- Pushes a gripper jaw by rolling along a cam slot in it, up to 14 mm out and back each cycle.
- Datum: the axis of the steel pin it turns on, 5.97 mm in diameter.
- Cam slot: 9.3 mm wide, hardened and ground, bearing over 6 mm of the roller's length.
- Neighbours along the pin: a driver face on one side and a slider face on the other, 7.2 mm apart.
- Worst force against the slot: 1,090 N, while creeping or at rest.
- Low friction on the pin matters, since it comes off the grip.
- Greased, -20 to 80 °C; two in each gripper, 3,000 a year.

With a 6 mm pin inside a 9.3 mm slot there is no space for needles, so this is a plain ring: 9 mm outside, 6 mm bore, 1.5 mm wall. The 0.3 mm of play in the slot lets it roll on one flank without dragging on the other. Rolling cuts the drag to 6/9 of what a sliding pin would give.

Contact on the flank reaches 0.418 x √(1,090 x 210,000 / (6 x 4.5)) = 1,200 MPa. That calls for 100Cr6, hardened and ground inside and out. The bore sees only 1,090 / (6 x 7) = 26 MPa, which grease can carry at this slow motion.

It is 7 mm long, 0.2 mm less than the gap, with 0.3 mm chamfers outside. The whole 6 mm of flank still bears on its straight part.

The part in build123d (millimetres):

```python
"""Roller."""

from build123d import *

LEAD_IN = 0.3
CAM_PIN_D = 6
ROLLER_D = 9
ROLLER_L = 7
UP = (Align.CENTER, Align.CENTER, Align.MIN)

with BuildPart() as roller:
    Cylinder(ROLLER_D / 2, ROLLER_L, align=UP)
    chamfer(roller.edges().filter_by(GeomType.CIRCLE), LEAD_IN)
    Hole(CAM_PIN_D / 2)

result = roller.part
```
